Behind a cultivator's wing, two rows of open reels firm the soil. Each reel hangs below a cross beam from a 15 mm plate at either end, and measures 2,500 mm over the outer faces of those plates. Your piece is that beam: four a machine, 600 a year.

Sprung arms, 70 mm wide, cross its top face and are joined to it for good. One beam has to serve every row. In the worst row, measured from the beam's middle, the arms are at 880 and 280 mm on one side and only at 290 mm on the other. The reel's axis is 205 mm below the beam's.

If a stone lifts one end, the springs put up to 2.5 kN on that plate. The whole assembly hangs far behind the wheels, so weight counts.

The end plates go on the ends of the beam, so it is 2,500 - 2 x 15 = 2,470 mm long, sawn square.

The worst case is the long overhang: from the arm at 290 mm to the end at 1,235 mm is 945 mm. A stone there gives 2.5 kN x 0.945 m = 2.4 kN·m. A 70 x 70 x 3 box tube in S355, with its rounded corners, sees about 144 MPa. A 50 x 50 x 3 tube would see some 300 MPa, which I won't trust beside welds that are shaken all day. The 3 mm wall keeps the beam to about 15 kg.

A square tube gives the 70 mm arms a flat seat with straight fillet welds, and its closed section takes the twist when the reel drags 205 mm below. There are no holes, so one beam serves every row, wherever its arms cross. It is painted after welding.

The part in OpenSCAD (millimetres):

```openscad
// Long reel beam. It runs up z from one sawn end at z = 0, so its middle is at z = 1235.

$fn = 96;

LIGHT = [70, 70, 3];
HANGER = 15;
LONG_REEL = 2500;
section = LIGHT;
length = LONG_REEL - 2 * HANGER;

height = section[0];
width = section[1];
wall = section[2];

module rounded_rect(x, y, r) {
    offset(r) offset(delta = -r) square([x, y], center = true);
}

linear_extrude(length)
    difference() {
        rounded_rect(height, width, 2 * wall);
        rounded_rect(height - 2 * wall, width - 2 * wall, wall);
    }
```
